Leadscrew for a micro linear servo: it turns at up to 12,500 rpm, carries 3.2 N of thrust both ways and takes 1.3 mN m from a gear. Positions run along its axis from the board's gear edge, positive away from the gear.

- Nylon gear: bore 1.22 to 1.31 mm, from -2.2 to -0.8, pressed on from the front to exactly that place.
- Plain bore in the frame: 1.64 mm, -0.3 to 0.95. The screw is fed in through it from the front.
- Slider: M1.4 thread, pitch 0.2, three starts, sweeping 1.25 to 19.15.
- Ball bearing: bore 0.992 to 1.000 mm, inner ring 1.6 mm outside, 20.35 to 21.35.
- Brass bush: bore 0.85 to 0.893 mm, 2.1 mm long, pressed on behind the bearing to clamp its inner ring.

Nothing may stick out past 26. Damp air. 50,000 a year.

Every neighbour goes on from one end or the other, so the screw steps down toward the tail from a single collar. I head it from 1.27 mm 304 stainless wire. That is also the blank size for rolling this thread, 1.4 - 0.65 x 0.2.

The 1.6 mm collar, from -0.8 to 0.7, stops the gear and runs in the plain bore with 0.04 mm of play. It uses about 1.9 wire diameters of stock, short enough to upset without buckling. A neck behind it leaves room for grease.

The thread ends at 20.35 in a ground 1.2 mm shoulder for the bearing's inner ring. The journal is ground to 0.99 mm.

Knurls carry both press fits. The gear's has 1.35 mm crests. The bush's has 0.94 mm crests, which pass through the bearing yet bite in the widest bush. Behind it a 0.82 mm tail guides the bush on straight.

CAD program (build123d, mm):

```python
"""Leadscrew."""

from build123d import *

POCKET_Y = 20.35
KNURL_RIDGES = 10
RIDGE_W = 0.16
WHEEL_Y = -2.2
HUB_L = 1.4
THREAD_D = 1.4
WIRE_D = 1.27  # the wheel's seat and the thread's blank
SCREW_Y0, SCREW_Y1, SCREW_TIP_R, TIP_CHAMFER = -2.5, 24, 0.3, 0.1
COLLAR_D, COLLAR_Y0, COLLAR_Y1 = 1.6, WHEEL_Y + HUB_L, 0.7
THREAD_Y0 = 1.0
SHOULDER_D = 1.2  # ground square through full threads; no larger land would pass the slider's thread
JOURNAL_D, JOURNAL_L, JOURNAL_LEAD = 0.99, 0.8, 0.15  # slides into the bearing's bore of 0.992 to 1.000, behind a cone
WHEEL_KNURL_D = 1.35
WHEEL_KNURL_Y = -2.1
WHEEL_KNURL_L = 1.1
BAND_D, BAND_L, BAND_KNURL_D = 0.86, 0.9, 0.94  # the bush's seat, knurled all along; its ridges pass through the bearing and bite into the widest drilled bush
TAIL_D = 0.82  # pilots the bush, which slips over it
BAND_Y = POCKET_Y + JOURNAL_L + JOURNAL_LEAD


def span(x0, x1, y0, y1, radius=0):
    """A rectangle by its sides."""
    with BuildSketch() as outline:
        with Locations(((x0 + x1) / 2, (y0 + y1) / 2)):
            Rectangle(x1 - x0, y1 - y0)
        if radius:
            fillet(outline.vertices(), radius)
    return outline.sketch


def knurl(crest_d):
    """The ridges of a straight knurl, in section."""
    with BuildSketch() as ridges:
        with PolarLocations(crest_d / 2, KNURL_RIDGES):
            Polygon((0, 0), (-RIDGE_W / 2, RIDGE_W / 2), (-RIDGE_W / 2, -RIDGE_W / 2), align=None)
    return ridges.sketch


def bearing_seat():
    """Radius and place along the screw: the thread's lead-in, the shoulder, the journal and its cone."""
    return [(THREAD_D / 2, POCKET_Y - TIP_CHAMFER), (SHOULDER_D / 2, POCKET_Y), (JOURNAL_D / 2, POCKET_Y), (JOURNAL_D / 2, POCKET_Y + JOURNAL_L), (BAND_D / 2, BAND_Y)]


def screw_tail():
    """Radius and place along the screw: the end of the knurled band, and the pilot behind it."""
    end = BAND_Y + BAND_L
    return [(BAND_D / 2, end), (TAIL_D / 2, end + TIP_CHAMFER), (TAIL_D / 2, SCREW_Y1 - TIP_CHAMFER), (TAIL_D / 2 - TIP_CHAMFER, SCREW_Y1), (0, SCREW_Y1)]


with BuildPart() as screw:
    with BuildSketch(Plane.XZ):
        add(span(0, WIRE_D / 2, SCREW_Y0, THREAD_Y0))
        add(span(0, COLLAR_D / 2, COLLAR_Y0, COLLAR_Y1))
        Polygon((0, THREAD_Y0), (THREAD_D / 2, THREAD_Y0), *bearing_seat(), *screw_tail(), align=None)
    revolve(axis=Axis.Z)
    fillet(screw.edges().group_by(Axis.Z)[0], SCREW_TIP_R)
    for d, start, length in ((WHEEL_KNURL_D, WHEEL_KNURL_Y, WHEEL_KNURL_L), (BAND_KNURL_D, BAND_Y, BAND_L)):
        extrude(Plane.XY.offset(start) * knurl(d), amount=length, dir=(0, 0, 1))

result = screw.part
```
